- Guides the top of a hand-moved sliding door and ends its travel both ways.
- Datum: door's front face (y = 0, back is plus) and the door's top edge (z = 0).
- The door is 45 mm deep. On its top runs a steel fin, 6 mm thick, centred at y = 40 and 16 mm high.
- Two ears on the fin, 1,685 mm apart, rise to 30 mm. The door must travel 1,585 mm between them.
- The guide sits on a fixed panel whose top is also at z = 0, from y = 68 to 120. M6 threads can be placed at y = 95.
- Loads: 500 N sideways at the fin; a 65 kg door pushed against its stop by hand.
- Wet, gritty, never greased.
- 60 a year.

The fin slides here without grease and in water, so the guide is acetal. At 60 a year it is milled from plate; a mould wouldn't pay.

Its length follows from the ears: 1,685 - 1,585 = 100 mm. They meet its end faces, so no separate stops are needed.

The block reaches from y = 25 to 120 and is 32 mm high. A slot 6.6 mm wide leaves the fin 0.3 mm on each side, and its 18 mm depth leaves 2 mm above the fin. Over the door the underside is raised by 3 mm, so only the fin touches.

The lip in front of the slot is 11.7 mm thick. With 500 N at its lower edge, 15 mm from the root, it sees about 3 MPa.

Two M6 screws, 60 mm apart, hold it down. Large washers go under their heads, because acetal creeps under a small head.

The part in CadQuery (millimetres):

```python
"""Door guide, drawn where it stands in the machine: the door's top edge lies at z = 1980, and x counts from the machine's middle."""

import cadquery as cq

CLEARANCE = {4: 4.5, 5: 5.5, 6: 6.6, 8: 9, 10: 11, 12: 13.5, 16: 17.5}
SILL_D = 120
GUARD_TOP = 1980
FRONT_Y = 68
POST = 50
POST_Y = SILL_D - POST / 2
DOOR_D = 45
GUIDE_X = (1800, 1900)
FIN_T = 6
FIN_H = 16

length = GUIDE_X[1] - GUIDE_X[0]
middle = sum(GUIDE_X) / 2

# The fin's slot, open at the bottom
slot = (
    cq.Workplane("XY", origin=(middle, DOOR_D - 2 - FIN_T / 2, GUARD_TOP))
    .box(length, FIN_T + 0.6, FIN_H + 2, centered=(True, True, False))
)

guide = (
    cq.Workplane("YZ", origin=(GUIDE_X[0], 0, GUARD_TOP))
    .polyline([
        (DOOR_D - 20, 3),
        (FRONT_Y, 3),
        (FRONT_Y, 0),
        (SILL_D, 0),
        (SILL_D, 32),
        (DOOR_D - 20, 32),
    ])
    .close()
    .extrude(length)
    .cut(slot)
    # Clearance holes for the M6 screws
    .copyWorkplane(cq.Workplane("XY", origin=(middle, POST_Y, GUARD_TOP + 32)))
    .pushPoints([(-60 / 2, 0), (60 / 2, 0)])
    .hole(CLEARANCE[6])
)

result = guide
```
